A survey drone lands on its belly. This removable panel closes the camera bay there and takes the touchdown. We need 2,000 a year.

Datum: centreline, front edge of the opening, lowest belly line; y aft, z up, in mm.

- Opening: 76 wide, 185 long, corner radius 4.
- Ledge above it at z 18: 6 wide at the front and sides, 17 at the rear.
- Front slot in the fuselage: 30.6 wide, 9 deep, z 12 to 18.
- Magnet in the ledge: 8 across, face at z 18, y 176.
- Camera lens: 30 across, axis at y 92, face at z 13. A clear disc, 48 x 1, must shield it.
- A press-in ground cover, 46.6 across with a bead 47.8 across, closes the lens port from below.
- A cloth pull tab, 16 wide and 0.5 thick, sticks to the left edge at y 163.
- The underside continues the belly: z 0 amidships, about 11 at the sides.
- Landing load: 82 N, on rough grass.
- Opened by hand, and fits one way only.

The panel must spread a landing load, come off by hand and keep the lens safe. Pressed foam gives the curved underside and all the seats in one shot, and it cushions the landing.

The rim reaches z 18 and bears on the ledge all round: 82 N over about 3,500 mm² is 0.02 MPa. Inside the rim a dish saves weight and leaves 10.5 mm of foam. The edge is 0.3 mm smaller than the opening on every side.

A tongue 30 mm wide and 6 mm long enters the front slot first. Its top slopes, so the panel can swing up into place. One magnet in an 8.1 mm seat holds the rear. With a tongue at one end only, it can't go in backwards, and ground sliding past from the front can't peel it.

The port is 46 mm wide up to a lip with a 40 mm bore. The window rests on that lip at z 10, 2 mm short of the lens. A groove below the lip takes the cover's bead.

CAD program (CadQuery, mm):

```python
"""Belly panel. Its tongue goes in first, so it fits one way only and the ground can't peel it.

x runs to the left, y aft, z up. The brief's datum, the front edge of the opening, lies at y -207 here.
"""

import math
import cadquery as cq

SEAM = 0.3  # round the panel
PLAY = 0.2  # in moulded pockets
POD = [(-332, 3, 46, 53, 49), (-329, 12, 35, 66, 49), (-320, 22, 24, 85, 51), (-302, 33, 14, 107, 54), (-272, 43, 7, 132, 59),
       (-220, 52, 2, 161, 68), (-150, 58, 0, 185, 78), (-70, 60, 0, 201, 85), (0, 59, 0, 207, 88), (80, 55, 4, 208, 88),
       (160, 48, 12, 206, 82), (200, 44, 17, 203, 75), (222, 41, 20, 184, 69), (234, 39, 22, 140, 65), (247, 38, 24, 104, 62),
       (274, 34, 28, 87, 59), (340, 27, 37, 85, 61), (450, 20, 50, 90, 70), (600, 16, 63, 99, 81), (740, 13, 75, 107, 91),
       (805, 9, 81, 106, 93), (834, 5.5, 85, 101, 93)]
REAR_WALL = [(224, 0), (224, 100), (206, 184), (260, 184), (260, 0)]
BELLY, BELLY_HALF = (-207, -22), 38
BELLY_WALL, LEDGE, LEDGE_Z = 10.5, 6, (18, 24)  # the panel takes the landing, and bears on a ledge all round
BELLY_TONGUE, BELLY_MAGNET_Y, BELLY_TAB_AT = (15, 6, 12), BELLY[1] - 9, (-44, 10.3)  # the tongue's half width, length and underside
LENS_Y, PORT_D, PORT_LIP, WINDOW = -115, 46, (40, 6.5, 10), (48, 1)  # the lip's bore, bottom and top; the window lies on it
PLUG_BEAD = (0.9, 2.4)
MAGNET_D, MAGNET_H = 8, 3
PULL_TAB = (16, 7, 18, 0.5, 65)


def brick(x0, x1, y0, y1, z0, z1):
    return cq.Workplane("XY", origin=(x0, y0, z0)).box(x1 - x0, y1 - y0, z1 - z0, centered=False)


def barrel(d, y, z0, z1):
    return cq.Workplane("XY", origin=(0, y, z0)).circle(d / 2).extrude(z1 - z0)


def even(rows, count):
    """Rows at gentle steps, on curves that pass through the given ones and never overshoot them."""
    steps = [math.hypot(b[0] - a[0], max(abs(v - u) for u, v in zip(a[1:], b[1:]))) ** 0.7 for a, b in zip(rows, rows[1:])]
    rates = [[(v - u) / h for u, v in zip(a, b)] for a, b, h in zip(rows, rows[1:], steps)]
    slopes = [rates[0], *([2 * p * q / (p + q) if p * q > 0 else 0 for p, q in zip(a, b)] for a, b in zip(rates, rates[1:])), rates[-1]]
    out = []
    for i in range(count):
        s, k = i * sum(steps) / (count - 1), 0
        while k < len(steps) - 1 and s > steps[k]:
            s, k = s - steps[k], k + 1
        t, h = s / steps[k], steps[k]
        out.append(tuple((1 + 2 * t) * (1 - t) ** 2 * a + t * (1 - t) ** 2 * h * p + t * t * (3 - 2 * t) * b + t * t * (t - 1) * h * q
                         for a, b, p, q in zip(rows[k], rows[k + 1], slopes[k], slopes[k + 1])))
    return out


def oval(y, half, z0, z1, mid, full):
    """A fuselage section; full is 2 for an ellipse and more for a squarer one."""
    points = []
    for k in range(16):
        c, s = -math.cos(k * math.pi / 8), math.sin(k * math.pi / 8)
        r = (abs(c) ** full + abs(s) ** full) ** (-1 / full)
        points.append(cq.Vector(half * r * c, y, mid + r * s * (z1 - mid if s > 0 else mid - z0)))
    return cq.Wire.assembleEdges([cq.Edge.makeSpline(points, periodic=True, parameters=list(range(17)))])


def hull(rows, full=2.6):
    return cq.Workplane(obj=cq.Solid.makeLoft([oval(*row, full) for row in rows]))


def inset(rows, wall, y0, y1, steepest=1.6):
    """The rows between y0 and y1, a wall further in."""
    out = []
    for a, row, b in zip(rows, rows[1:], rows[2:]):
        if y0 <= row[0] <= y1:
            half, low, high = (wall * min(math.hypot(1, (b[i] - a[i]) / (b[0] - a[0])), steepest) for i in (1, 2, 3))
            out.append((row[0], row[1] - half, row[2] + low, row[3] - high, row[4]))
    return out


POD_ROWS = even(POD, 64)


def belly_blank(margin=0):
    return (
        cq.Workplane("XY", origin=(0, (BELLY[0] + BELLY[1]) / 2, -5))
        .rect(2 * (BELLY_HALF - margin), BELLY[1] - BELLY[0] - 2 * margin)
        .extrude(LEDGE_Z[0] + 5)
        .edges("|Z").fillet(4)
    )


def belly_hollow(wall=BELLY_WALL):
    """The dish in the panel's top, inside its rim."""
    inside = hull(inset(POD_ROWS, wall, POD[2][0], REAR_WALL[0][0] + 8))
    return inside.intersect(
        brick(LEDGE - BELLY_HALF, BELLY_HALF - LEDGE, BELLY[0] + LEDGE, BELLY_MAGNET_Y - 8, 0, LEDGE_Z[1])
    )


def port_profile():
    """The port up to its lip, with the groove that the plug's bead snaps into."""
    r, (bead, height), top = PORT_D / 2, PLUG_BEAD, PORT_LIP[1]
    return [(0, -2), (r, -2), (r, top - height), (r + bead, top - height + 0.6), (r + bead, top - 1), (r, top), (0, top)]


def tab_seat():
    """A pull tab's leg lies sunk in the edge of its lid."""
    width, _, _, thick, _ = PULL_TAB
    x, (y, z) = BELLY_HALF - SEAM, BELLY_TAB_AT
    return brick(x - thick, x + 1, y - width / 2 - PLAY, y + width / 2 + PLAY, z - 5, z + 20)


half, length, low = BELLY_TONGUE
panel = hull(POD_ROWS).intersect(belly_blank(SEAM)).cut(belly_hollow())

# Tongue, magnet, the seat of the pull tab, and the lens port
tongue = (
    cq.Workplane("YZ")
    .polyline([(BELLY[0] + 1, low), (BELLY[0] + 1, LEDGE_Z[0]), (BELLY[0] - length, LEDGE_Z[0] - 2.5), (BELLY[0] - length, low)])
    .close()
    .extrude(half, both=True)
)
port = (
    cq.Workplane("XZ", origin=(0, LENS_Y, 0))
    .polyline(port_profile())
    .close()
    .revolve(360, (0, 0, 0), (0, 1, 0))
)
panel = (
    panel.union(tongue)
    .cut(barrel(MAGNET_D + 0.1, BELLY_MAGNET_Y, LEDGE_Z[0] - MAGNET_H, LEDGE_Z[0]))
    .cut(tab_seat())
    .cut(port)
    .cut(barrel(PORT_LIP[0], LENS_Y, 0, LEDGE_Z[0]))
    .cut(barrel(WINDOW[0] + 2 * PLAY, LENS_Y, PORT_LIP[2], LEDGE_Z[0]))
)

result = panel
```
